The motor controller of a leaf blower carries up to 21 A and must be kept cool and dry in the intake air that passes beneath it. Its board is 76 x 68 x 1.6 mm; from the centre of the board's underside, the power transistors need cooling over 20 x 56 mm, centred 19 mm forward, through a 0.5 mm thermal pad. Two housing ribs, 1.6 mm thick and 26 mm ahead of and behind the centre, hold this part in notches 73.8 mm wide, from 5.1 mm below to 8.1 mm above the datum, and leave the middle 60 mm free below. The board is to be sealed all round in poured compound. Yearly need: 60,000.

Poured compound needs a vessel and the transistors need metal, so one part does both: a finned aluminium tray. A cut length of extrusion would have open ends and let the compound run out. I die-cast it in A380, which also forms the steps inside.

The tray is 81.6 x 73.6 mm at the rim, with 2 mm walls, a 2 mm floor and 1.5° of draft. A raised table stops 0.5 mm below the board, just the thickness of the pad, and a ledge in each corner carries the board level.

Below hang nine fins, 10 mm deep and 70 mm long, running fore and aft with the air. They add 9 x 2 x 70 x 10 = 12,600 mm² of surface and stay within the free middle. Four small keys on the sides stand between the housing's ribs, so the tray can't slide.

The part in FreeCAD (millimetres):

```python
"""Heat sink. A finned tray in which the controller is potted; four keys stand between the body's ribs."""

import FreeCAD as App
import Part
from FreeCAD import Vector
from math import radians, tan

BOARD_L = 76
BOARD_W = 68
BOARD_RIB_X = 26
TRAY_L, TRAY_W, TRAY_T, TRAY_FLOOR, TRAY_RIM, FIN_H, FIN_PITCH, FIN_COUNT = BOARD_L + 5.6, BOARD_W + 5.6, 2, -3, 8, 10, 6.5, 9  # from the board's underside
PAD_X, PAD_L, PAD_W, PAD_T = 19, 20, 56, 0.5

ORIGIN = Vector(0, 0, 0)
X_AXIS = Vector(1, 0, 0)
Z_AXIS = Vector(0, 0, 1)


def tapered_box(length, width, height, taper_x, taper_y, centre):
    """The wide end is centred on the given point; a negative height goes down from there."""
    x, y, h = length / 2, width / 2, abs(height)
    x2 = x - h * tan(radians(taper_x))
    y2 = y - h * tan(radians(taper_y))
    box = Part.makeWedge(-x, 0, -y, -y2, -x2, x, h, y, y2, x2)
    box.rotate(ORIGIN, X_AXIS, 90 if height > 0 else -90)
    box.translate(centre)
    return box


def tapered_tub(length, width, depth, radius, taper):
    """A block with rounded corners that narrows downwards from the tray's rim."""
    rim = Vector(0, 0, TRAY_RIM)
    x, y = length / 2 - radius, width / 2 - radius
    along = tapered_box(length, 2 * y, -depth, taper, 0, rim)
    across = tapered_box(2 * x, width, -depth, 0, taper, rim)
    corners = []
    for angle, cx, cy in ((0, x, y), (90, -x, y), (180, -x, -y), (270, x, -y)):
        corner = Part.makeCone(radius - depth * tan(radians(taper)), radius, depth, ORIGIN, Z_AXIS, 90)
        corner.rotate(ORIGIN, Z_AXIS, angle)
        corner.translate(Vector(cx, cy, TRAY_RIM - depth))
        corners.append(corner)
    return along.multiFuse([across] + corners).removeSplitter()


def tray_room():
    """Open at the top; the board lies on a table under its transistors and on a ledge in each corner."""
    room = tapered_tub(TRAY_L - 2 * TRAY_T, TRAY_W - 2 * TRAY_T, TRAY_RIM - TRAY_FLOOR, 1, 1.5)
    # the table and the ledges are drawn at their wide lower ends
    table_h = -TRAY_FLOOR
    spread = 2 * table_h * tan(radians(5))
    table = tapered_box(PAD_L + spread, PAD_W + spread, table_h, 5, 5, Vector(PAD_X, 0, -PAD_T - table_h))
    ledge_h = 1 - TRAY_FLOOR
    ledges = []
    for angle in (0, 180):  # turned so that the cones' seams stay inside the tray's end walls
        for y in (-BOARD_W / 2, BOARD_W / 2):
            ledge = Part.makeCone(2 + ledge_h * tan(radians(3)), 2, ledge_h, Vector(BOARD_L / 2, y, -ledge_h))
            ledge.rotate(ORIGIN, Z_AXIS, angle)
            ledges.append(ledge)
    room = room.cut(table)
    for ledge in ledges:
        room = room.cut(ledge)
    return room


tray_h = TRAY_RIM - TRAY_FLOOR + TRAY_T
sink = tapered_tub(TRAY_L, TRAY_W, tray_h, 3, 1.5)
keys = [
    tapered_box(2.4, 3.6, -tray_h, 1.5, 1.5, Vector(x, y, TRAY_RIM))
    for x in (-(BOARD_RIB_X - 2.2), BOARD_RIB_X - 2.2)
    for y in (-(TRAY_W + 0.6) / 2, (TRAY_W + 0.6) / 2)
]
fins = [
    tapered_box(BOARD_L - 6, 2.1, -FIN_H, 2, 2, Vector(0, (i - (FIN_COUNT - 1) / 2) * FIN_PITCH, TRAY_FLOOR - TRAY_T))
    for i in range(FIN_COUNT)
]

result = sink.multiFuse(keys + fins).cut(tray_room()).removeSplitter()
Part.show(result)
```
